The robot's hood is a 3 mm ASA shell, held by locks on its centre line only. We need a stiffener across its inside, so that the skirts stay down on their seal and the crown carries a leaning hand.

Datum: the hood's inner face on the centre line. The face is level to 44 mm either side and 1.5 mm lower at 237.8 mm. It then turns down, rounded to about 22 mm, and runs straight to a point 318 mm out and 86 mm down. Both sides are alike.

Worst load: 200 N down on the crown, taken by this piece alone. The seal's push is far smaller. Cables pass 75 mm below the crown within 200 mm of the centre. The space is dry but gets hot in the sun. 100 a year.

A leaning hand makes this a beam 636 mm long, so depth matters more than thickness. I cut it from 10 mm ASA plate. The hood is ASA too, so both grow alike in the sun and bond with the same adhesive.

The back follows the hood's inner face, with 22 mm rounds at the shoulders, and its 10 mm edge is the glue land. The underside runs straight across, 46 mm below the crown, which leaves 29 mm over the cables. At mid-span, 200 N × 636/4 over 10 × 46²/6 mm³ gives about 9 MPa, low for ASA.

The legs taper to 20 mm at the tips, where the bending has faded. Large 44 mm rounds inside the shoulders avoid a sharp notch where beam and leg meet. A router cuts the whole outline from flat plate, so no tool is needed. A laser won't do: it would melt and char the glue land in ASA this thick, and the fumes contain hydrogen cyanide.

CAD program (build123d, mm):

```python
"""Middle bow."""

import math
from build123d import *

X, Y, Z = Vector(1, 0, 0), Vector(0, 1, 0), Vector(0, 0, 1)
HOOD_WALL = 3
SADDLE_TOP = 643
BOW_T, BOW_SPINE, BOW_TIP, BOW_R = 10, 44, 20, 22
HOOD_BOWS = {  # y and z under the spine, lean, depth, then shoulder and tip in the bow's own plane
    "Brow bow": ((52, 756.8), 0, 40, (168.5, -3.2), (250, -92)),
    "Slope bow": ((275, 684.6), -24, 45, (229.7, -4.8), (330, -143)),
    "Front bow": ((400, SADDLE_TOP - HOOD_WALL), 0, 45, (253.8, -1.9), (330, -95)),
    "Middle bow": ((510, SADDLE_TOP - HOOD_WALL), 0, 45, (237.8, -1.5), (318, -86)),
    "Rear bow": ((620, SADDLE_TOP - HOOD_WALL), 0, 45, (222, -1.1), (300, -72))}


def outline(points, plane=Plane.XY):
    """A sketch through corners (u, v), or (u, v, radius) where they are rounded."""
    turn = sum(a[0] * b[1] - b[0] * a[1] for a, b in zip(points, [*points[1:], points[0]]))
    with BuildSketch(plane) as sketch:
        Polygon(*[p[:2] for p in (points if turn > 0 else points[::-1])], align=None)
        for u, v, radius in (p for p in points if len(p) > 2):
            fillet(sketch.vertices().sort_by_distance((u, v, 0))[0], radius)
    return sketch.sketch


def whole(half):
    """A symmetric outline from the corners on one side of u = 0."""
    return [*half, *((-u, *rest) for u, *rest in half[::-1] if u)]


def prism(points, axis, start, end, mode=Mode.ADD, draft=0):
    """Extrudes an outline along "x" (corners y, z), "y" (x, z) or "z" (x, y), or along a plane's normal."""
    plane, way = {"x": (Plane.YZ, X), "y": (Plane.XZ, Y), "z": (Plane.XY, Z)}[axis] if isinstance(axis, str) else (axis, axis.z_dir)
    return extrude(outline(points, Plane(plane.origin + way * start, plane.x_dir, plane.z_dir)), amount=end - start, dir=way, taper=draft, mode=mode)


def inset(line, by):
    """A line of corners, moved to its left."""
    points = [Vector(p[:2]) for p in line]
    ways = [(b - a).normalized() for a, b in zip(points, points[1:])]
    moved = [(p + Z.cross(a + b) * (by / (1 + a.dot(b))), a.cross(b).Z) for p, a, b in zip(points, ways[:1] + ways, ways + ways[-1:])]
    return [(p.X, p.Y, *(radius - math.copysign(by, turn) for radius in corner[2:])) for (p, turn), corner in zip(moved, line)]


name = "Middle bow"

depth, shoulder, tip = HOOD_BOWS[name][2:]
back = [tip, shoulder, (BOW_SPINE, 0)]
with BuildPart() as bow:
    prism(whole([(BOW_SPINE, 0), (*shoulder, BOW_R), (*tip, 2), (*inset(back, BOW_TIP)[0], 5), (*inset(back, depth)[1], 2 * BOW_R)]), "y", -BOW_T / 2, BOW_T / 2)

result = bow.part
```
